Shoulder and elbow of a palletizing robot each have a servo motor on the joint's axis, and one gear should suit both: it sits on the motor's shaft and drives three gears inside the reducer. Those have module 1.25 and 20° pressure angle, with 81 teeth at 61.875 mm from the axis in the shoulder and 72 at 56.25 mm in the elbow. From the motor's flange, they lie from 155 to 171 mm; the shaft is 35 mm across and ends at 70 mm, with a 10 x 8 x 45 key and an M8 end thread; a lip seal for a 50 mm track sits from 12 to 20 mm; and the way in is at least 56 mm wide up to 83 mm, then only 30 mm. The peak is 63 N m, in grease. That makes 600 a year.

Both reducers lead to the same gear: 2 × 61.875 / 1.25 − 81 = 18 teeth, and 2 × 56.25 / 1.25 − 72 gives 18 again. The tips measure 25 mm and pass the 30 mm bore.

The motor's shaft is thicker than that bore, so the piece has two parts. A 50 mm hub holds shaft and key, carries the seal and ends at 80 mm, before the way narrows. A 19 mm neck then reaches in to the teeth. A 9 mm hole runs through it for the long M8 screw that clamps the hub onto the shaft's end. At 63 N m the neck sees about 49 MPa in torsion.

Three meshes share 63 / 0.01125 = 5.6 kN, or 1.9 kN each, which calls for case-hardened teeth: 16MnCr5. Their 18 mm face overlaps the reducer's gears by 1 mm at each end.

The neck is thinner than the tooth roots, so the hob runs out freely. A groove at the bore's floor does the same for the keyway's slotting tool. Bore and hub are ground after hardening.

The part in CadQuery (millimetres):

```python
"""Main input gear."""

import math
import cadquery as cq

LEAD_IN = 0.8
SEAL_CONE = (1.8, 5)  # 20 degrees, on which a lip seal rides onto its track: height, length; DIN 3760
CLEARANCE = 9  # M8, ISO 273
EDGE = 0.5

# the motor's shaft and its key, DIN 6885 A
SHAFT_D, SHAFT_LENGTH = 35, 70
KEY_WIDTH, KEY_HEIGHT, KEY_SUNK = 10, 8, 5

SEAL_BORE = 50  # the lip seal runs on the pinion's hub
HUB_START, HUB_END = 7, 80

PRESSURE_ANGLE = 20
MODULE, TEETH = 1.25, 18
GEAR_START, GEAR_END = 154, 172
RADIUS = MODULE * TEETH / 2
TIP = MODULE * (TEETH + 2)
NECK = math.ceil(MODULE * (TEETH - 2.5) - 1)  # a diameter under the roots, over which the hob runs out
BACKLASH = 0.06 * MODULE

# The groove at the bore's floor, in which the keyway's slotting tool ends its stroke
RUN_OUT_D = SHAFT_D + 2 * (KEY_HEIGHT - KEY_SUNK) + 1.5
RUN_OUT_START = SHAFT_LENGTH - 5


def polar(radius, angle):
    return radius * math.cos(math.radians(angle)), radius * math.sin(math.radians(angle))


def tooth_gaps():
    """What the hob takes from a blank; a tooth stands on +x."""
    pressure = math.radians(PRESSURE_ANGLE)
    base, root, beyond = RADIUS * math.cos(pressure), RADIUS - 1.25 * MODULE, TIP / 2 + 0.1 * MODULE

    def at(r, side, tooth):
        a = math.acos(min(base / r, 1))
        half_tooth = (math.pi * MODULE / 2 - BACKLASH / 2) / (2 * RADIUS) + math.tan(pressure) - pressure - math.tan(a) + a
        return polar(r, 360 * tooth / TEETH + side * math.degrees(half_tooth))

    gaps = cq.Workplane("XY", origin=(0, 0, GEAR_START)).circle(beyond + 1).moveTo(*at(root, -1, 0))
    for k in range(TEETH):
        if k > 0:
            gaps = gaps.lineTo(*at(root, -1, k))
        gaps = (
            gaps.lineTo(*at(base, -1, k))
            .threePointArc(at(RADIUS, -1, k), at(beyond, -1, k))
            .lineTo(*at(beyond, 1, k))
            .threePointArc(at(RADIUS, 1, k), at(base, 1, k))
            .lineTo(*at(root, 1, k))
        )
    return gaps.close().extrude(GEAR_END - GEAR_START)


# radius and height round the turned piece: outside upwards, then the bore downwards
outline = [
    (SHAFT_D / 2 + LEAD_IN, HUB_START),
    (SEAL_BORE / 2 - EDGE, HUB_START),
    (SEAL_BORE / 2, HUB_START + EDGE),
    (SEAL_BORE / 2, HUB_END - SEAL_CONE[1]),
    (SEAL_BORE / 2 - SEAL_CONE[0], HUB_END),
    (NECK / 2, HUB_END),
    (NECK / 2, GEAR_START),
    (TIP / 2, GEAR_START),
    (TIP / 2, GEAR_END - EDGE),
    (TIP / 2 - EDGE, GEAR_END),
    (CLEARANCE / 2, GEAR_END),
    (CLEARANCE / 2, SHAFT_LENGTH),
    (RUN_OUT_D / 2, SHAFT_LENGTH),
    (RUN_OUT_D / 2, RUN_OUT_START),
    (SHAFT_D / 2, RUN_OUT_START),
    (SHAFT_D / 2, HUB_START + LEAD_IN),
]
gear = cq.Workplane("XZ").polyline(outline).close().revolve(360, (0, 0, 0), (0, 1, 0))

keyway_reach = SHAFT_D / 2 + KEY_HEIGHT - KEY_SUNK + 0.3
keyway = cq.Workplane("XY", origin=(0, 0, HUB_START)).box(
    keyway_reach, KEY_WIDTH, RUN_OUT_START - HUB_START, centered=(False, True, False)
)

result = gear.cut(keyway).cut(tooth_gaps())
```
